Under the spinning blade disc of a robotic mower runs a plate that turns freely and slides over the grass, so that cut stems don't drag on the disc. It is clamped between a bearing housing, 41 mm across, above and a cover, 44 mm across, below, with three 2.9 mm screws on a 32 mm circle and a 15.9 mm spigot through the middle; the disc is 196 mm across, and its five blade screws, with 9 mm heads on a 168 mm circle, end 4.5 mm above the cover's top face and must be reachable from below with the plate in place. Expect wet, acid grass juice, 50 N on the edge over a bump, and 8,000 plates a year.

A flat disc with holes is one stroke of a compound die, and 5052-H32 aluminium resists wet grass without paint. Tumbling then breaks the cut edges.

At 192 mm across, the plate covers the disc nearly to its edge and leaves the blades free beyond it. At 2 mm thick, it leaves 2.5 mm below the blade screws. With 50 N on the edge, 75.5 mm outside the housing, and counting only a strip as wide as the housing, bending gives 6 x 50 x 75.5 / (41 x 2²) = 138 MPa, below the alloy's yield of about 190 MPa.

Three 12 mm windows lie on the blade screws' circle. Since the plate turns freely, any window can be brought under any screw, and three evenly spaced ones keep it balanced. The 16.2 mm bore clears the spigot by 0.15 mm all round.

The part in FreeCAD (millimetres):

```python
"""Skid plate."""

import math

import FreeCAD as App
import Part
from FreeCAD import Vector

FREE_S = 3.2


def polar(r, angle, x=0, y=0):
    return x + r * math.cos(math.radians(angle)), y + r * math.sin(math.radians(angle))


PIVOT_R = 84
SKID_R = 96
SKID_T = 2
SKID_SCREWS = [polar(16, 120 * k) for k in range(3)]
SKID_WINDOWS = [polar(PIVOT_R, 60 + 120 * k) for k in range(3)]
SKID_BORE, SKID_WINDOW = 16.2, 12

plate = Part.makeCylinder(SKID_R, SKID_T)
holes = [Part.makeCylinder(SKID_BORE / 2, SKID_T)]
for x, y in SKID_SCREWS:
    holes.append(Part.makeCylinder(FREE_S / 2, SKID_T, Vector(x, y, 0)))
for x, y in SKID_WINDOWS:
    holes.append(Part.makeCylinder(SKID_WINDOW / 2, SKID_T, Vector(x, y, 0)))

result = plate.cut(holes)
Part.show(result)
```
